This link joins a palletizing robot's shoulder and elbow, 600 mm apart. Depths run outward from the turret's hub face.

- Shoulder reducer: output face 135 mm across at depth 42; six M14 threads at (±44, 0) and (±40, ±29). Its case turns: 190 mm across to depth 24, 158 to 38.
- Elbow reducer: output face 94 across at depth 30; twelve M8 on a 72 circle, the first at 15°. Its case: 133 to depth 4, 111 to 24. The forearm's hub turns with it, its face at depth 0.
- A 6 mm dowel stands 7 out of each output face, straight above the axis: by 48 at the shoulder, by 26 at the elbow.
- Old grease leaves the shoulder reducer on its axis, through a hole with an M8 × 1 plug, and the elbow reducer through the crank shaft.
- Crank shaft: 100 mm flange, 30 pilot, at depth 41 on the elbow axis, sharing those M8 screws. The crank's 70 hub starts at depth 60 and its legs at 91; the rear leg swings down to 235° from forward.
- Two 22 mm stop posts, 36 deep, facing the turret: 120 from the shoulder axis at 176° and 103 from the elbow axis at 188°, from forward. A full-speed overrun loads the shoulder's with up to 36 kN, 24 out from its socket, and the elbow's with up to 22 kN, 40 out.
- A 25 mm cable bundle runs from shoulder to elbow. One earth wire in it ends on this link, on an M5 screw.
- In work, peak bending 1,029 N m, twist up to 1,225 N m, reversing. On the shoulder's stop, bending up to 4,320 N m. On the waist's stop, some 22 kN at 178 mm from the waist's axis, twist up to 3,916 N m.
- 300 a year.

Twist decides the shape. A closed box 127 × 88 mm with 6 mm walls sees 1,225,000 / (2 × 8,900 × 6) = 11 MPa; an open channel would see over 300. A cored sand casting gives that box in one piece with its hubs, and ductile iron gives stiffness and toughness.

The hubs are 212 and 170 mm across. Cups on the turret side take in the turning reducer cases. On the outer side, slanted mouths give access to the screws and room for the crank. The shoulder screws bear on a disc 19 mm thick, and 11 mm of iron lies between the elbow reducer and the crank shaft.

The twist has to pass round the elbow mouth, so the wall under that slant is thickened. Its corners remain the place to test for fatigue. A full-speed stop at the waist twists the arm by up to 22,000 × 178 = 3,916,000 N mm. That is 37 MPa in the box, but also over three times the working stress at those corners, so they must be tested for it too.

The cables run inside, through two 35 mm holes in the wall on the turret's side. Ears behind the hubs hold the posts in reamed sockets with 11 mm of wall. Knock-out holes in the floors let a bent post be driven out. A full-speed stop at the shoulder bends the arm by up to 36,000 × 120 = 4,320,000 N mm. On the box's section modulus of 65,500 mm³ that is 66 MPa, and ductile iron yields at 250 or more. The post's socket sees more: loaded 24 mm out, the post levers on the outer 22 mm of its bore with some 106 kN, and 106,000 / (2 × 11 × 22) = 219 MPa in the walls leaves little to spare. So a socket must be tested at 36 kN.

CAD program (build123d, mm):

```python
"""Upper arm, upright: the origin is on the shoulder axis, x runs forward and z up.
The turret's hub face lies at y = -60, and depths run from there toward -y. The near side is the outer one, -y; the far side faces the turret."""

import functools
import math
from collections import namedtuple
from itertools import groupby
from build123d import *

UPPER_ARM = 600
LINK_GAP = 2  # between two castings that turn on each other
FIT = 0.03  # a dowel's play in the width of its slot
STOCK = 3  # on cast faces that are machined
DRAFT = 1.5
LEAD_IN = 0.5
PITCH = {3: 0.5, 4: 0.7, 5: 0.8, 6: 1, 8: 1.25, 10: 1.5, 12: 1.75, 14: 2}
CLEAR = {3: 3.4, 4: 4.5, 5: 5.5, 6: 6.6, 8: 9, 10: 11, 12: 13.5, 14: 15.5}
DRILL_POINT, SOCKET_POINT = 140, 118
GREASE_PLUG = (8, 1, 8)  # DIN 906 M8 x 1: diameter, pitch, length; new grease goes in on each motor's side, and drives the old out beyond the reducer
NOTCH = (6, 4)  # a pair across each joint, which take a 6 mm gauge together at its zero: width, depth
Post = namedtuple("Post", "r angle lever lug")  # its place about the joint's axis, counted from +x; lug: the width of the face that it meets
SHOULDER_POST, ELBOW_POST = Post(120, 176, 24, 16), Post(103, 188, 40, 22)
POST_D = 22
POST_DEPTH = 36
POST_SET = (20, 6, 8)
KNOCK_OUT_D = 8
POST_WALL, POST_FLOOR = 11, 9  # round the socket and under it


def polar(r, angle):
    return r * math.cos(math.radians(angle)), r * math.sin(math.radians(angle))


def ring(d, count, start=0):
    """Points evenly spaced on a circle of diameter d."""
    return [polar(d / 2, start + 360 * k / count) for k in range(count)]


def corners(w, h):
    return [(w / 2, h / 2), (-w / 2, h / 2), (-w / 2, -h / 2), (w / 2, -h / 2)]


def near(y, x=0, z=0):
    return Plane((x, y, z), (1, 0, 0), (0, -1, 0))


def far(y, x=0, z=0):
    return Plane((x, y, z), (1, 0, 0), (0, 1, 0))


def top(z, x=0, y=0):
    return Plane((x, y, z), (1, 0, 0), (0, 0, 1))


def radial(r, angle, y, x=0, z=0):
    """On a round about an axis along y through (x, z)."""
    c, s = polar(1, angle)
    return Plane((x + r * c, y, z + r * s), (0, 1, 0), (c, 0, s))


Seat = namedtuple("Seat", "name face d height cored fit lead", defaults=(0, False, LEAD_IN))
Slot = namedtuple("Slot", "name face length w height")
PinSlot = namedtuple("PinSlot", "name face travel w height")
Flat = namedtuple("Flat", "name face w h height r", defaults=(10,))
Rim = namedtuple("Rim", "name face path d height")
Holes = namedtuple("Holes", "name face at kind d depth through fine way", defaults=(False, 0, 0))


def pitch_of(holes):
    return holes.fine or PITCH.get(holes.d, 0)


def grease_port(face, at, depth, way=0):
    return Holes("grease port", face, [at], "tap", GREASE_PLUG[0], depth, not way, GREASE_PLUG[1], way)


def lead_in(face, d, lead=LEAD_IN):
    """The chamfer at the other mouth of a bore."""
    return Seat("lead-in", face.offset(-2 * lead), d, 2 * lead, d, True, lead)


def zero_notch(face, r, angle, length=16):
    """In the edge of a joint's face, from radius r outward."""
    return Slot("zero notch", Plane(face.location * Rot(0, 0, angle) * Pos(r, 0, -NOTCH[1])), length, *NOTCH)


def turned(profile, plane=Plane.XY, round_off=()):
    """The (radius, height) outline revolved about the plane's normal; round_off: (corner number, radius)."""
    with BuildPart(mode=Mode.PRIVATE) as part:
        with BuildSketch(Plane.XZ) as section:
            Polygon(*profile, align=None)
            for k, r in round_off:
                fillet(section.vertices().sort_by_distance((*profile[k], 0))[0], r)
        revolve(axis=Axis.Z)
    return part.part.moved(plane.location)


def rod(d, low, high, plane=Plane.XY):
    return Solid.make_cylinder(d / 2, high - low, plane.offset(low))


def outline(points, radius=0):
    """A face from corners (x, y) or (x, y, own radius); a point in a list of its own is the middle of an arc."""
    stops = [p for p in points if not isinstance(p, list)]
    with BuildSketch(mode=Mode.PRIVATE) as sketch:
        with BuildLine():
            for k, p in enumerate(points):
                if not isinstance(p, list):
                    q, r = points[(k + 1) % len(points)], points[(k + 2) % len(points)]
                    ThreePointArc(p[:2], q[0], r[:2]) if isinstance(q, list) else Line(p[:2], q[:2])
        make_face()
        for p in stops:
            if r := p[2] if len(p) > 2 else radius:
                fillet(sketch.vertices().sort_by_distance((*p[:2], 0))[0], r)
    face = sketch.sketch.face()
    return face if face.normal_at().Z > 0 else -face


def drafted(face, plane, height, draft=DRAFT, edge=0):
    """The face raised from the plane, narrowing by the draft, with the edges of its end rounded."""
    face, way = face.moved(plane.location), plane.z_dir * height
    solid = Solid.extrude_taper(face, way, draft) if draft else Solid.extrude(face, way)
    return solid.fillet(edge, solid.edges().group_by(Axis(plane.origin, way))[-1]) if edge else solid


def boss(d, plane, height, edge=0, draft=DRAFT):
    """A round cast boss, d across at its end."""
    root = d / 2 + height * math.tan(math.radians(draft))
    return turned([(0, 0), (root, 0), (d / 2, height), (0, height)], plane, [(2, edge)] if edge else ())


def oblong(w, h, r, x=0, y=0):
    return outline([(x + a, y + b) for a, b in corners(w, h)], r)


def hole_depth(holes):
    """How deep the drill's full diameter goes."""
    if holes.kind == "tap":
        return holes.way or holes.depth + (3.8 if holes.through else 3.5) * pitch_of(holes)
    return holes.depth + (1 if holes.through else 1.5 if holes.kind == "ream" else 0)


def drill_size(holes):
    return {"tap": round(holes.d - pitch_of(holes) + 0.01, 1), "ream": holes.d - 0.15, "socket": holes.d - 0.15, "sunk": CLEAR.get(holes.d)}.get(holes.kind, holes.d)


def cutters(features):
    """What the tools take away for each feature."""
    for f in features:
        if isinstance(f, Seat):
            r, lead = f.d / 2, f.lead
            mouth = [(r, f.height - lead), (r + lead, f.height), (r + lead, f.height + 0.01), (0, f.height + 0.01)] if f.fit else [(r, f.height), (0, f.height)]
            yield turned([(0, 0), (r, 0), *mouth], f.face)
        elif isinstance(f, Slot):
            with BuildSketch(mode=Mode.PRIVATE) as slot:
                SlotCenterPoint((f.length / 2, 0), (f.length, 0), f.w)
            yield drafted(slot.sketch.face(), f.face, f.height + 0.5, 0)
        elif isinstance(f, PinSlot):
            with BuildPart(mode=Mode.PRIVATE) as slot:
                for z, w in ((0, f.w), (f.height - LEAD_IN, f.w), (f.height + 0.01, f.w + 2 * LEAD_IN + 0.02)):
                    with BuildSketch(top(z)):
                        SlotCenterToCenter(f.travel, w)
                loft(ruled=True)
            yield slot.part.moved(f.face.location)
        elif isinstance(f, Flat):
            yield drafted(oblong(f.w, f.h, f.r), f.face, f.height, 0)
        elif isinstance(f, Rim):
            yield drafted(Face(outline(f.path).outer_wire().offset_2d(f.d / 2)), f.face, f.height, 0)
        else:
            core, deep = drill_size(f) / 2, hole_depth(f)
            tip = 0 if f.kind == "counterbore" else core / math.tan(math.radians((SOCKET_POINT if f.kind == "socket" else DRILL_POINT) / 2))
            reamed = [(f.d / 2 + LEAD_IN, 0), (f.d / 2, -LEAD_IN), (f.d / 2, -deep)]
            wall = {"sunk": [(1.14 * f.d, 0), (1.14 * f.d, -0.1), (core, core - 1.14 * f.d - 0.1)],
                    "tap": [(f.d / 2, 0), (f.d / 2, -f.depth), (core, -f.depth)],
                    "ream": reamed, "socket": reamed}.get(f.kind, [(core, 0)])
            tool = turned([(0, 1), (wall[0][0], 1), *wall, (core, -deep), (0, -deep - tip)])
            yield from (tool.moved(f.face.location * Pos(*p)) for p in f.at)


def machine(features):
    """Cuts the features, in their order, from the part that is being built."""
    for _, batch in groupby(features, type):
        add(list(cutters(batch)), mode=Mode.SUBTRACT)


Reducer = namedtuple("Reducer", "d flange spigot spigot_h nose carrier face back circle screws screw outputs output_screw dowel bore motor seal")
SHOULDER_GEAR = Reducer(190, 24, 160, 12, 38, 135, 42, 18, 175, 16, 8, [(s * x, y) for s in (1, -1) for x, y in ((44, 0), (40, 29), (40, -29))], 14, (0, 48), 40, 42, 48)
ELBOW_GEAR = Reducer(133, 20, 113, 10, 40, 94, 46, 16, 123, 16, 5, ring(72, 12, 15), 8, (0, 26), 34, 40, 38)
CARRIER_PILOT, DOWEL_D, DOWEL_L, DOWEL_TRAVEL = 3, 6, 14, 2


def nose_relief(gear, face):
    """Round a carrier's seat, where the reducer's case turns close to the casting; face: where the carrier bears."""
    return Seat("relief for the reducer's case", face.offset(CARRIER_PILOT), gear.spigot + 8, STOCK, gear.carrier - 4 * STOCK)


def dowel_slot(face, x, y):
    """The pilot centres a carrier and its dowel only clocks it, in a slot that points at the axis; face: where the carrier bears"""
    depth = DOWEL_L / 2 + 0.5
    return PinSlot("slot for the carrier's dowel", Plane(face.location * Pos(x, y, -depth) * Rot(0, 0, math.degrees(math.atan2(y, x)))), DOWEL_TRAVEL, DOWEL_D + FIT, depth)


def mirrored(points):
    """The same points, seen from the other side of their face."""
    return [(x, -y) for x, y in points]


HUB_NEAR = -60
ARM_HUB_D, ARM_HEAD_D, ARM_WAIST, ARM_WAIST_Z, ARM_WALL = 212, 170, 127, 345, 6
ARM_SEAM, ARM_BACK, ARM_BEVEL_Y, ARM_NEAR, ARM_BEVEL = HUB_NEAR - LINK_GAP, -76, -130, -164, 30
ARM_DISC_D, ARM_DISC_Y, ARM_FLOOR_Y, ELBOW_FLOOR_Y = 132, -121, -114, -101
ARM_DISC_BLEND = 6  # the waist's torque tilts the arm across the disc's root, which is 13 thick over the carrier's seat
ARM_MOUTH_Z, ARM_SIDE_Z, ELBOW_MOUTH_Z, ARM_RIM = 107, 86, 494, 10
ARM_LIPS = (ARM_WALL + 1, 14)  # how far in depth the hollow keeps back from the slants at shoulder and elbow, which leaves walls of about 7 and 17; the arm's twist passes round the corners of the elbow's mouth
ARM_PORTS, PORT_D = (190, 400), 35  # cable holes in the far wall
ARM_EARTH = far(ARM_BACK + 2, 0, 335)
POSTS = [(SHOULDER_POST, 0, ARM_HUB_D), (ELBOW_POST, UPPER_ARM, ARM_HEAD_D)]  # each with the height and the diameter of its hub
POST_FACES = [far(ARM_SEAM, x, z + height) for post, height, _ in POSTS for x, z in [polar(post.r, post.angle)]]
FORE_SEAT_Y = -44
STUB_FLANGE = (100, 7)


def arm_outline(inset=0):
    """Both hubs, and the hollow flanks between them."""
    r0, r1, w = ARM_HUB_D / 2 - inset, ARM_HEAD_D / 2 - inset, ARM_WAIST / 2 - inset
    a, b = polar(r0, 13), polar(r1, -9)
    a, b = Vector(*a), Vector(b[0], UPPER_ARM + b[1])
    with BuildSketch(mode=Mode.PRIVATE) as sketch:
        with BuildLine():
            flank = Spline(a, (w + 13, 170), (w, ARM_WAIST_Z), b, tangents=[polar(1, 103), polar(1, 81)])
            mirror(flank, Plane.YZ)
            ThreePointArc(a, (0, -r0), (-a.X, a.Y))
            ThreePointArc(b, (0, UPPER_ARM + r1), (-b.X, b.Y))
        make_face()
    return sketch.sketch.face()


def arm_body(wall=0):
    """The arm's beam: flat far side, drafted flanks, bevels with blended edges, flat near side."""
    bevel = ARM_BEVEL_Y + wall / 3
    rows = [*([(ARM_BACK - wall, 3), (ARM_BACK - wall - 1, 1)] if wall else []), (ARM_BACK - 1.5 * wall, 0), (bevel + 6, 1.2), (bevel, 2.2), (bevel - 5, 4.6), (ARM_NEAR + wall + 3, ARM_BEVEL - 3 - wall / 2), (ARM_NEAR + wall + 0.7, ARM_BEVEL - wall / 2), (ARM_NEAR + wall, ARM_BEVEL + 3 - wall / 2)]
    return Solid.make_loft([arm_outline(wall + inset).outer_wire().moved(near(y).location) for y, inset in rows], ruled=True)


def arm_slants(walls=(0, 0)):
    """What the two slanted cuts take from the near side."""
    shoulder = outline([(-117, -120), [(-135, 0)], (ARM_NEAR - 4, ARM_MOUTH_Z + 18), (-200, ARM_MOUTH_Z + 18), (-200, -120)])
    elbow = outline([(ARM_NEAR - 4, ELBOW_MOUTH_Z - 10), (-200, ELBOW_MOUTH_Z - 10), (-200, 700), (-104, 700), (-110, 590), [(-129, 527)]])
    return [drafted(face, Plane.YZ.offset(-150), 300, 0).moved(Pos(0, wall, way * wall)) for face, way, wall in zip((shoulder, elbow), (0.3, -0.8), walls)]


def post_ear(post, hub):
    """The buttress behind a hub that holds a post's socket, from the far side"""
    r, root = POST_D / 2 + POST_WALL, 0.38 * hub
    x, y = polar(r, 60)
    half = y + (post.r + x - root) * math.tan(math.radians(30))
    return outline([(root, -half), (post.r + x, -y), [(post.r + r, 0)], (post.r + x, y), (root, half)]).rotate(Axis.Z, -post.angle)


@functools.cache
def arm_skin():
    with BuildPart() as part:
        add(arm_body())
        add(arm_slants(), mode=Mode.SUBTRACT)
        add(boss(ARM_HUB_D - 2, far(ARM_BACK - 1), ARM_SEAM - ARM_BACK + 1 + STOCK))
        add(boss(ARM_HEAD_D - 2, far(ARM_BACK - 1, 0, UPPER_ARM), ARM_SEAM - ARM_BACK + 1 + STOCK))
        for post, z, hub in POSTS:
            ear = post_ear(post, hub)
            add([drafted(ear, far(ARM_BACK, 0, z), ARM_SEAM - ARM_BACK + STOCK), drafted(ear, far(ARM_BACK, 0, z), ARM_SEAM - ARM_BACK - POST_DEPTH - POST_FLOOR, edge=6)])
        add(boss(20, ARM_EARTH.offset(-3), 3 + STOCK, draft=5))
    return part.part


SHOULDER_OUT_Y, ELBOW_OUT_Y = HUB_NEAR - SHOULDER_GEAR.face, FORE_SEAT_Y - ELBOW_GEAR.face
CLAMP_PAD, CLAMP_PAD_Z, CLAMP_PAD_Y = (64, 26), 525, -107


@functools.cache
def arm_rooms():
    """The hollow with its two mouths, and the cups that hide the reducers."""
    r0, r1 = ARM_HUB_D / 2 - ARM_RIM, ARM_HEAD_D / 2 - ARM_RIM
    disc, high = ARM_DISC_D / 2, ARM_FLOOR_Y - ARM_DISC_Y + STOCK
    with BuildPart() as hollow:
        add(arm_body(ARM_WALL) & drafted(oblong(300, 470, 0, 0, 295), near(0), 200, 0))
        add(arm_slants(ARM_LIPS), mode=Mode.SUBTRACT)
        add(rod(ARM_HUB_D, 0, -ARM_NEAR, near(0)) - drafted(oblong(ARM_HUB_D, 60, 0, 0, ARM_SIDE_Z + 30), near(ARM_FLOOR_Y), 70, 0), mode=Mode.SUBTRACT)  # the shoulder pocket's floor and side walls
        add(rod(ARM_HEAD_D, 0, -ELBOW_FLOOR_Y, near(0, 0, UPPER_ARM)), mode=Mode.SUBTRACT)
        add(drafted(outline([(*polar(r0, 10), 0), (38, ARM_MOUTH_Z, 16), (-38, ARM_MOUTH_Z, 16), (*polar(r0, 170), 0), [(0, -r0)]]), near(ARM_FLOOR_Y), 70, 0))
        a, b = polar(r1, -10)
        add(drafted(outline([(a, UPPER_ARM + b, 0), [(0, UPPER_ARM + r1)], (-a, UPPER_ARM + b, 0), (-49, ELBOW_MOUTH_Z, 14), (49, ELBOW_MOUTH_Z, 14)]), near(ELBOW_FLOOR_Y + 1), 80, 0))
        add(turned([(0, -1), (disc + 12, -1), (disc + 12, 0), (disc + 1.5, 0), (disc, high), (0, high)], near(ARM_FLOOR_Y), [(3, ARM_DISC_BLEND)]), mode=Mode.SUBTRACT)
        add(boss(STUB_FLANGE[0] + 2, near(ELBOW_FLOOR_Y + 2, 0, UPPER_ARM), 2 + STOCK, draft=8), mode=Mode.SUBTRACT)
        add(drafted(oblong(*CLAMP_PAD, 4), near(ARM_BACK, 0, CLAMP_PAD_Z), ARM_BACK - CLAMP_PAD_Y, 0), mode=Mode.SUBTRACT)
        add([rod(PORT_D, -2, 12, near(ARM_BACK, 0, z)) for z in ARM_PORTS])
    cups = []
    for gear, z, out, clear in ((SHOULDER_GEAR, 0, SHOULDER_OUT_Y, 97), (ELBOW_GEAR, UPPER_ARM, ELBOW_OUT_Y, 75)):
        floor, mouth, seat = CARRIER_PILOT, ARM_SEAM + STOCK - out, gear.carrier / 2 - 2 * STOCK
        cups.append(turned([(0, floor), (seat, floor), (seat + STOCK, floor + STOCK), (clear, floor + STOCK), (clear + 1, mouth), (0, mouth)], far(out, 0, z), [(3, 3)]))
    return hollow.part, *cups


@functools.cache
def arm_casting():
    with BuildPart() as part:
        add(arm_skin())
        for room in arm_rooms():
            add(room, mode=Mode.SUBTRACT)
    return part.part


STUB_PILOT = 30
ARM_PORT = grease_port(near(ARM_DISC_Y), (0, 0), SHOULDER_OUT_Y - ARM_DISC_Y)
ARM_JIG = [Holes("shoulder drains", near(ARM_FLOOR_Y), [(0, 90), (0, -90)], "drill", 5, 19, True), Holes("elbow drains", near(ELBOW_FLOOR_Y + 1, 0, UPPER_ARM), ring(139, 2), "drill", 5, 17, True)]
POST_SET_SCREWS = [Holes("post's set screw", radial(post.r + POST_D / 2 + POST_WALL, post.angle, ARM_SEAM - POST_SET[0], 0, z), [(0, 0)], "tap", POST_SET[1], POST_WALL + 1, True) for post, z, _ in POSTS]
ARM_FEATURES = [
    Seat("shoulder rim", far(ARM_SEAM), ARM_HUB_D + 4, STOCK, 190),
    Seat("elbow rim", far(ARM_SEAM, 0, UPPER_ARM), ARM_HEAD_D + 4, STOCK, 146),
    *[Seat("post's face", face, 110, STOCK) for face in POST_FACES],
    Seat("earth face", ARM_EARTH, 24, STOCK),
    nose_relief(SHOULDER_GEAR, far(SHOULDER_OUT_Y)),
    nose_relief(ELBOW_GEAR, far(ELBOW_OUT_Y, 0, UPPER_ARM)),
    *[zero_notch(far(ARM_SEAM, 0, z), d / 2 - 13, -135) for d, z in ((ARM_HUB_D, 0), (ARM_HEAD_D, UPPER_ARM))],
    *[Holes("post's socket", face, [(0, 0)], "socket", POST_D, POST_DEPTH) for face in POST_FACES],
    *[Holes("knock-out hole", face.offset(-POST_DEPTH), [(0, 0)], "drill", KNOCK_OUT_D, POST_FLOOR, True) for face in POST_FACES],
    *POST_SET_SCREWS,
    Holes("earth screw", ARM_EARTH, [(0, 0)], "tap", 5, ARM_WALL + 2, True),
    Seat("shoulder carrier seat", far(SHOULDER_OUT_Y), SHOULDER_GEAR.carrier, CARRIER_PILOT, 0, True),
    Seat("elbow carrier seat", far(ELBOW_OUT_Y, 0, UPPER_ARM), ELBOW_GEAR.carrier, CARRIER_PILOT, 0, True),
    Holes("shoulder screws", far(SHOULDER_OUT_Y), mirrored(SHOULDER_GEAR.outputs), "drill", CLEAR[14], SHOULDER_OUT_Y - ARM_DISC_Y + STOCK, True),
    Holes("elbow screws", far(ELBOW_OUT_Y, 0, UPPER_ARM), mirrored(ELBOW_GEAR.outputs), "drill", CLEAR[8], ELBOW_OUT_Y - ELBOW_FLOOR_Y + STOCK, True),
    dowel_slot(far(SHOULDER_OUT_Y), *mirrored([SHOULDER_GEAR.dowel])[0]),
    dowel_slot(far(ELBOW_OUT_Y, 0, UPPER_ARM), *mirrored([ELBOW_GEAR.dowel])[0]),
    Seat("stub shaft pilot", far(ELBOW_FLOOR_Y - STOCK - 1, 0, UPPER_ARM), STUB_PILOT, ELBOW_OUT_Y - ELBOW_FLOOR_Y + STOCK + 1, 0, True),
    Seat("shoulder screw face", near(ARM_DISC_Y), ARM_DISC_D + 4, STOCK),
    Seat("stub shaft face", near(ELBOW_FLOOR_Y, 0, UPPER_ARM), STUB_FLANGE[0] + 5, STOCK),
    lead_in(near(ELBOW_FLOOR_Y, 0, UPPER_ARM), STUB_PILOT),
    ARM_PORT,
    Holes("threads for the user's hose clamp", near(CLAMP_PAD_Y, 0, CLAMP_PAD_Z), [(-18, 0), (0, 0), (18, 0)], "tap", 5, 8),
]

with BuildPart() as part:
    add(arm_casting())
    machine(ARM_JIG + ARM_FEATURES)

result = part.part
```
